- Covers the vacuum chamber of a benchtop sample concentrator; users watch the samples through it.
- Datum: chamber axis and rim top; x right, y rearward.
- Chamber: 118 mm inside radius. A rubber seal on a 126 mm radius holds the lid 1.5 mm above the rim. Its dovetail foot is 4 high, 4.9 to 6 wide.
- Hinge blocks: 10 wide at x ±143, y 127 to 155, 23.5 high. Pin axis: y 145, height 14.5; 6 mm shoulder screws.
- Lock hook: 3 x 17 mm, x 146 to 149, centred on y 99, top at 16.35; 6 mm pin at height 10.5.
- Housing top: 2.5 below the rim. A shelf hangs 381 above the pins.
- Swings 107°, opened by one hand under 25 N.
- Loads: 0.1 MPa of outside air; 100 N upward at the front edge, about 630 N at the hook.
- 15 to 50 °C, ethanol vapour, spills.
- 2,000 a year.

Outside air sets the thickness. As a disc supported at 126 mm radius, 25 mm of acrylic sees 1.26 x 0.1 x (126/25)² = 3.2 MPa. I keep it that low because ethanol crazes stressed acrylic. Life in vapour is to be tested.

- Milled from cast sheet, 324 x 301 mm, it takes seal groove, grips and hinge notches without added frames.
- The dovetail groove holds the seal while the lid stands open.
- Each notch clears its hinge block by 0.3 mm outside and 0.7 inside, since a warm lid widens: 143 x 0.00007 x 30 = 0.3 mm.
- The rear lower edge is rounded to 10 mm. Left square, it would swing 17.7 mm below the pins, and the housing is only 17 below.
- Side grips are 100 mm long and 12 deep, centred on y -60. The lid's 27 N, centred 135 mm ahead of the pins, takes 27 x 135/205 = 18 N at mid-grip and 27 x 135/155 = 24 N at the grip's rear end. Grips 126 mm long, centred on y -17, would end only 99 mm ahead of the pins and take 37 N there, which misses the limit by 12 N.

The part in OpenSCAD (millimetres):

```openscad
// Lid. z = 0 is its underside, 1.5 above the chamber's rim.
// lid_z, hinge_z and hook_pin_z are heights above the bench.

$fn = 96;
eps = 0.01;

lid_z = 206;
lid_t = 25;
lid_half = 162;
lid_front = -144;
lid_rear = 157;
lid_bevel = 36;
lid_land = 3;
lid_corner = 26;
lid_heel = 10;

// dovetail groove
seal_r = 126;
seal_w = 6;
seal_depth = 4;
seal_flank = 82;

// far enough forward for one hand to lift the lid at the grips' rear ends too
grip_y = -60;
grip_size = [12, 100, 12];
hinge_x = 143;
hinge_y = 145;
hinge_z = 219;
hinge_w = 10;
hinge_notch = 119;
pin_seat = 29.5;

// each notch is wider toward the middle, as warmth and damp widen the lid
hinge_play = 0.3;
lid_growth = 0.4;

pin_holes = [[10.5, 4.6], [6.1, pin_seat], [4.2, pin_seat + 14]];  // diameter, depth
pin_thread = pin_seat + 11.5;
lock_y = 99;
hook_x = 146;
hook_t = 3;
hook_pin_z = 215;
hook_depth = 15;
hook_w = 17;

// side, y, z
lid_pins = [[-1, hinge_y, hinge_z], [1, hinge_y, hinge_z], [1, lock_y, hook_pin_z]];


// A blind hole with a drill's point, up from z = 0.
module drilled(d, depth) {
    rotate_extrude()
        polygon([[0, -eps], [d / 2, -eps], [d / 2, depth], [0, depth + 0.3 * d]]);
}

// A slot along y, by its overall length.
module slot(length, width) {
    hull()
        for (side = [-1, 1])
            translate([0, side * (length - width) / 2])
                circle(d = width);
}

// The corners are round square to the bevel, so elliptical in plan.
module lid_outline() {
    stretch = 1 / cos(lid_bevel);
    hull() {
        for (side = [-1, 1])
            translate([side * (lid_half - lid_corner), lid_front + lid_corner * stretch])
                scale([1, stretch])
                    circle(lid_corner);
        translate([-lid_half, lid_rear])
            square([2 * lid_half, lid_t]);
    }
}

// Side view, with the rounded heel at the rear.
module lid_side() {
    hull() {
        translate([lid_front - 1, 0])
            square([1, lid_t + 1]);
        translate([lid_rear - lid_heel, lid_heel])
            circle(lid_heel);
        translate([lid_rear - 1, lid_t])
            square(1);
    }
}

// z = 0 is the underside.
module lid_slab() {
    intersection() {
        union() {
            linear_extrude(lid_land)
                lid_outline();
            // the front leans back by the bevel
            multmatrix([[1, 0, 0, 0],
                        [0, 1, tan(lid_bevel), 0],
                        [0, 0, 1, lid_land],
                        [0, 0, 0, 1]])
                linear_extrude(lid_t - lid_land)
                    lid_outline();
        }
        rotate([90, 0, 90])
            linear_extrude(2 * lid_half + 2, center = true)
                lid_side();
    }
}

module seal_groove() {
    mouth = seal_w - 2 * seal_depth / tan(seal_flank);
    rotate_extrude($fn = 360)
        translate([seal_r, 0])
            polygon([[-mouth / 2, -eps], [mouth / 2, -eps], [mouth / 2, 0],
                     [seal_w / 2, seal_depth], [-seal_w / 2, seal_depth], [-mouth / 2, 0]]);
    // where the groove's cutter enters, and a fingernail lifts the seal
    translate([0, seal_r, -eps])
        cylinder(d = seal_w + 0.5, h = seal_depth + eps);
}

module grips() {
    r = 8;
    for (side = [-1, 1])
        translate([side * lid_half, grip_y, -eps])
            linear_extrude(grip_size[2] + eps)
                offset(r)
                    square([2 * (grip_size[0] - r), grip_size[1] - 2 * r], center = true);
}

module hinge_notches() {
    for (side = [-1, 1])
        translate([side * (hinge_x - lid_growth / 2), lid_rear])
            slot(2 * (lid_rear - hinge_notch), hinge_w + 2 * hinge_play + lid_growth);
}

module hook_seat() {
    translate([hook_x + hook_t / 2, lock_y])
        slot(hook_w + 3, hook_t + 0.2);
}

// ISO 7379 shoulder screws 6 x 25
module pin_hole() {
    for (size = pin_holes)
        drilled(size[0], size[1]);
    translate([0, 0, -eps])
        cylinder(d = 5, h = pin_thread + eps);
}

difference() {
    lid_slab();
    seal_groove();
    grips();
    translate([0, 0, -eps])
        linear_extrude(lid_t + 2 * eps)
            hinge_notches();
    translate([0, 0, -eps])
        linear_extrude(hook_depth + eps)
            hook_seat();
    for (pin = lid_pins)
        translate([pin[0] * lid_half, pin[1], pin[2] - lid_z])
            rotate([0, -90 * pin[0], 0])
                pin_hole();
}
```
